A palletizing robot stands on a steel pedestal with four legs of 150 mm square tube, 8 mm thick, and each leg needs a foot that ties it to a concrete floor with four M24 anchors. In an emergency stop a leg pulls up with 20 kN or presses down with 30 kN. The foot is joined to the leg's end all round, the hall is hosed down, and the foot may reach 200 mm to each side of the leg's axis. We need 3,200 a year.

The foot spreads the leg's force to four anchors and leaves room for their nuts beside the tube. A flat plate does that without ribs. I take S235, which welds easily to the leg, and laser-cut it 300 mm square and 25 mm thick with 20 mm corners.

The anchor holes are 26 mm, on a 230 mm square, so they lie 40 mm outside the tube's faces and 35 mm from the plate's edge. When the leg pulls with 20 kN, two anchors on one side take 10 kN. At the tube's face that bends the plate with 10,000 × 40 / (300 × 25² / 6) = 13 MPa, so the foot stays stiff and far from yield.

A fifth 26 mm hole in the middle vents the closed tube during welding. The outer edges are chamfered 2 mm on both sides, so that paint holds on them.

The part in build123d (millimetres):

```python
"""Pedestal foot."""

from types import SimpleNamespace as Sizes
from build123d import *

CLEARANCE = {3: 3.4, 4: 4.5, 5: 5.5, 6: 6.6, 8: 9, 10: 11, 12: 13.5, 16: 17.5, 20: 22, 24: 26}
CUT = Mode.SUBTRACT


def corners(length, width):
    return [(i * length / 2, j * width / 2) for i, j in ((1, 1), (-1, 1), (-1, -1), (1, -1))]


PEDESTAL = Sizes(height=1000, width=850, corner=15, top=29, opening=420, seat=(650, 948, 1), edge=2, leg=150, leg_wall=8, rail=100, rail_wall=6, inset=8, low_rail=180, foot=300, foot_corner=20, foot_thickness=25, anchors=230, anchor=24)


def foot_plate():
    p = PEDESTAL
    with BuildPart() as foot:
        with BuildSketch():
            RectangleRounded(p.foot, p.foot, p.foot_corner)
            with Locations(*corners(p.anchors, p.anchors), (0, 0)):  # the middle hole vents the leg
                Circle(CLEARANCE[p.anchor] / 2, mode=CUT)
        extrude(amount=p.foot_thickness)
    return foot.part


with BuildPart() as foot:
    add(foot_plate())
    chamfer([edge for face in foot.faces().filter_by(Axis.Z) for edge in face.outer_wire().edges()], PEDESTAL.edge)

result = foot.part
```
